- When a drone's arm is unlocked and folded by hand, it should stay where it is left. This piece provides the drag, one above and one below the hinge's eye.
- The eye turns between the two faces of a fork. Each gap is 1.2 mm high.
- A bush 10.54 mm across stands through both gaps on the hinge's axis. The eye is rounded to 17 mm about that axis, but on one side its faces end 6.9 mm from the axis, where the arm's round outside cuts them off.
- The pair must resist a nudge of 5 N at 0.5 m, so 2.5 N m together.
- It turns 95° per folding, a few times a day, in rain and sun.
- Eight per aircraft: 480 a year.

Drag in a fixed gap calls for something springy, so that a few hundredths in the machined parts don't decide the friction. EPDM rubber does this and stands weather. Flat rings are laser cut from stock 1.5 mm sheet, without a die.

In the 1.2 mm gap the sheet is squeezed by a fifth. The bore is 10.6 mm, just free of the bush that centres it. The outside is 16.5 mm, a little under the eye's 17 mm, because the squeezed rubber spreads outward. It reaches about 17.6 mm, 0.3 mm past the eye's edge, and still clears the fork's floor, 9.3 mm from the axis.

That leaves 126 mm² of face, of which 117 mm² bears on the eye; the rest overhangs where the eye is cut off. At an estimated 2.3 MPa it presses with 270 N. With a friction of 0.8 at a mean radius of 6.8 mm, each ring gives about 1.5 N m, so the pair gives 2.9 N m against the 2.5 needed. Wet rubber grips less, so this needs a test.

The sheet's thickness matters more than the machined parts. Stock sheet can be 0.2 mm thin, which would leave 0.1 mm of squeeze and only about 1 N m for the pair. So measure the sheet before cutting, and use only what is 1.5 to 1.6 mm thick.

CAD program (CadQuery, mm):

```python
"""Hinge washer."""

import cadquery as cq

HINGE_WASHER = (10.6, 16.5, 1.5)  # two of rubber, squeezed by a fifth, hold a folded arm with about 3 N m


def make_washer(bore, d, thick):
    return cq.Workplane("XY").circle(d / 2).circle(bore / 2).extrude(thick)


result = make_washer(*HINGE_WASHER)
```
